- Job: the flexible, gas-tight wall between the copper anode pole and the ceramic housing of a disc-shaped power semiconductor.
- Datum: the pole's outer face, z = 0, on its axis.
- Pole: an 88 mm head up to z = 1.5 mm, then an 84 mm body.
- Housing: ends in a flat copper ring, 98 mm inside and 120 mm outside, underside at z = 2.0 mm. Ceramic ribs above it reach 113 mm diameter.
- The joint to that ring is made last, in nitrogen, with the wafer inside. No heat is allowed, and its tools must grip both parts outside the ribs.
- The pole carries a 36 to 44 kN clamp force, none of which may pass through the ceramic. It can warm by 100 K.
- The closed disc must drop through a 122 mm window.
- Surroundings: dry air, -25 to 50 °C.
- Quantity: 5,000 a year.

This wall has to seal and still give way, so it is 0.5 mm sheet with a bead. Over 100 K the copper pole outgrows the alumina by about 10 ppm/K × 46 mm × 100 K = 0.05 mm in radius. A flat ring would push that straight into the housing. The bead, on a 46 mm radius and 0.66 mm high, bends instead, and it also lets the pole settle under the clamp.

Oxygen-free copper brazes without becoming brittle and is soft enough to cold-weld, which closes the disc without heat. The flat lip runs out to 60 mm radius, 3.5 mm beyond the ribs, so the welding dies can reach both sheets. It still passes the window with 1 mm to spare all round.

The 84.2 mm bore centres on the pole body and leaves a braze land 1.9 mm wide on the head.

At 5,000 a year the flange is stamped. The bead's inside bend radii are 1 mm, twice the sheet, and the bore is pierced after forming so that the bead cannot pull it out of size.

CAD program (CadQuery, mm):

```python
"""Anode flange, its underside at z = 0: on the pole's head that is 1.5 above the pole's outer face."""

import math

import cadquery as cq

POLE_D = 84
PLAY = 0.1
SHEET, BEND_R, FLANGE_IN_R = 0.5, 1.25, POLE_D / 2 + PLAY
BEAD_R, BEAD_W, BEAD_DEPTH = 46, 2.8, 0.9
WELD_R = 60  # the lips stand clear of the ribs for the dies of the cold weld


def flange_line(offset):
    """Ends of the three bends of a flange's bead that flexes, at an offset from the middle of the sheet."""
    z = SHEET / 2
    slope = math.atan2(BEAD_DEPTH, BEAD_W / 2)
    sin, cos = math.sin(slope), math.cos(slope)
    foot_x = BEAD_R - BEAD_W / 2 - BEND_R * math.tan(slope / 2)
    foot_r = BEND_R - offset
    top_z = z + BEAD_DEPTH - BEND_R / cos  # centre of the bend at the top of the bead
    top_r = BEND_R + offset
    points = [
        (foot_x, z + offset),
        (foot_x + foot_r * sin, z + BEND_R - foot_r * cos),
        (BEAD_R - top_r * sin, top_z + top_r * cos),
    ]
    return points + [(2 * BEAD_R - x, y) for x, y in reversed(points)]


lower = flange_line(-SHEET / 2)
upper = flange_line(SHEET / 2)[::-1]

profile = cq.Workplane("XZ").moveTo(FLANGE_IN_R, 0)
for start, end in zip(lower[::2], lower[1::2]):
    profile = profile.lineTo(*start).tangentArcPoint(end, relative=False)
profile = profile.lineTo(WELD_R, 0).lineTo(WELD_R, SHEET)
for start, end in zip(upper[::2], upper[1::2]):
    profile = profile.lineTo(*start).tangentArcPoint(end, relative=False)

result = profile.lineTo(FLANGE_IN_R, SHEET).close().revolve(360, (0, 0, 0), (0, 1, 0))
```
